Two steel plates, 4 and 3 mm thick, form the cage of a small planetary stage and must stand 9.2 mm apart and parallel, joined by three posts on a 15 mm radius, midway between three planets that are 19 mm across and sit on the same radius. Each plate has a reamed hole of 5.97 mm for each post, with a 0.3 mm lead-in, and nothing may stand out beyond the plates' outer faces. The posts carry about 100 N each across their axis at peak torque, run in oil at 677 rpm, and are never taken apart; 1,200 are needed a year.

The post has to set a distance and join two plates for good, so it is a shouldered pin with a spigot at each end. It is turned from C45 bar.

The 9.2 mm between the shoulders is the plates' distance; pressing each plate home sets it without a gauge. The spigots are 6 mm, 0.03 mm over their holes, with 0.3 mm chamfers to start them. At 2.8 mm long they end 0.2 mm inside the thinner plate.

A planet's tips come within 15 − 9.5 = 5.5 mm of the post's axis. A 9 mm body leaves 1 mm there and still gives a shoulder 1.3 mm wide inside its 0.2 mm chamfer. Bending at the spigot's root is 100 × 4.6/21 = 22 MPa, so the steel needs no hardening.

CAD program (build123d, mm):

```python
"""Carrier post."""

import math
from collections import namedtuple
from build123d import *

class Round(float):
    """A corner's radius in a section, where a plain number is a chamfer."""


Needles = namedtuple("Needles", "bore od width needles")
Stage = namedtuple("Stage", "module sun planet ring width backlash pin pin_l needles bore washer recess")
CUP_PRESS = 0.015  # off a needle cup's seat: N6, since the cup takes its size from the seat
INPUT = Stage(0.5, 24, 36, 96, 8, 0.02, 6, 16, Needles(6, 10, 8, 12), 10 - CUP_PRESS, 12, 0)
WASHER_T, FLOAT = 0.5, 0.1  # thrust washers, and the end play on each side of a planet


def planet_room(stage):
    """The gap between a carrier's two cheeks."""
    return stage.width + 2 * (WASHER_T + FLOAT)


POST_D, POST_SPIGOT_L, POST_L = 9, 2.8, planet_room(INPUT)  # three posts between the planets; carrier and cheek are pressed home on their shoulders
CARRIER_POST = [
    (0, -POST_SPIGOT_L), (INPUT.pin, -POST_SPIGOT_L, 0.3), (INPUT.pin, 0), (POST_D, 0, 0.2), (POST_D, POST_L, 0.2), (INPUT.pin, POST_L),
    (INPUT.pin, POST_L + POST_SPIGOT_L, 0.3), (0, POST_L + POST_SPIGOT_L)]


def traced(corners):
    """A closed section of (diameter, z[, chamfer or Round]) as points (radius, z, signed radius of the arc that ends there)."""
    points = []
    for before, (d, z, *broken), after in zip(corners[-1:] + corners[:-1], corners, corners[1:] + corners[:1]):
        if not broken:
            points.append((d / 2, z, 0))
            continue
        here, size = Vector(d / 2, z), broken[0]
        back, on = ((Vector(p[0] / 2, p[1]) - here).normalized() for p in (before, after))
        rounded = isinstance(size, Round)
        leg = size / math.tan(math.radians(back.get_angle(on)) / 2) if rounded else size
        start, end = here + back * leg, here + on * leg
        points += [(start.X, start.Y, 0), (end.X, end.Y, math.copysign(size, back.cross(on).Z) if rounded else 0)]
    return points


def section(corners):
    """The half section of a turned piece, on the XZ plane."""
    points = traced(corners)
    with BuildSketch(Plane.XZ) as half:
        with BuildLine():
            for start, end in zip(points[-1:] + points[:-1], points):
                if end[2]:
                    RadiusArc(start[:2], end[:2], end[2])
                else:
                    Line(start[:2], end[:2])
        make_face()
    return half.sketch


with BuildPart() as post:
    revolve(section(CARRIER_POST), Axis.Z)

result = post.part
```
